Two of these keep a 400 g desk robot upright, 400 a year in all. Take as datum the floor point below the hip axis, midway across the leg. The leg is a sheet channel, 12.6 mm wide inside and open behind, whose front wall's inner face is 8.2 mm ahead and whose lower edge is 8.5 mm up. Its walls have 3.2 mm holes 3.6 mm behind and 12 mm up, for an M3 screw from each side that reaches 4.8 mm past the wall. The ankle should tilt a few degrees when these are eased and hold 480 N mm when tight. The robot's centre of mass is 105 mm high and must stay over the feet on an 8 degree slope. A press on its head can land 15.6 mm ahead. The two legs' middles are 28.6 mm apart.

Tilt and the press on the head set the length. On 8 degrees the centre of mass moves 105 × tan 8° = 14.8 mm, and the press lands 15.6 mm ahead, so the sole reaches 19.5 mm both ways. At 25 mm wide, two feet leave 3.6 mm between them.

The foot is milled from 6061 bar with its boss in one piece. The sole block is 8 mm thick, with a 2.5 mm bevel round the top. The boss rises another 8 mm and is 12.3 mm wide, 0.15 mm clear of each wall, so the screws can pull the sheet against it. One M3 thread runs right through and takes both screws.

With two sliding faces at each screw, a friction of 0.2 and a mean radius of 2.2 mm, 480 N mm needs about 270 N per screw, which an M3 gives easily. The leg's edge stands 0.5 mm above the foot and stops the tilt at about 2 degrees toe up and 3 toe down.

The part in CadQuery (millimetres):

```python
"""Foot."""

import cadquery as cq

M3 = 3
LEG_W = 15
LEG_T = 1.2
LEG_FRONT = -9.4
ANKLE_GAP = 0.5  # between boss and front wall, and also under the leg, so that the foot can tilt
ANKLE_Y, ANKLE_Z = 3.6, 12
FOOT_W, FOOT_L, FOOT_H, FOOT_R, FOOT_BEVEL = 25, 39, 8, 4.5, 2.5
BOSS_H, BOSS_REAR, BOSS_R, BOSS_PLAY = 8, 9, 2, 0.15  # the foot's boss inside the leg
BOSS_W = LEG_W - 2 * LEG_T - 2 * BOSS_PLAY
BOSS_FRONT = LEG_FRONT + LEG_T + ANKLE_GAP

foot = (
    cq.Workplane("XY")
    .rect(FOOT_W, FOOT_L)
    .extrude(FOOT_H)
    .edges("|Z")
    .fillet(FOOT_R)
    .faces(">Z")
    .edges()
    .chamfer(FOOT_BEVEL)
)
boss = (
    cq.Workplane("XY", origin=(0, (BOSS_FRONT + BOSS_REAR) / 2, FOOT_H))
    .rect(BOSS_W, BOSS_REAR - BOSS_FRONT)
    .extrude(BOSS_H)
    .edges("|Z")
    .fillet(BOSS_R)
    .faces(">Z")
    .edges()
    .chamfer(0.5)
)
ankle = (
    cq.Workplane("YZ", origin=(0, ANKLE_Y, ANKLE_Z))
    .circle(M3 / 2)
    .extrude(BOSS_W, both=True)
)

result = foot.union(boss).cut(ankle)
```
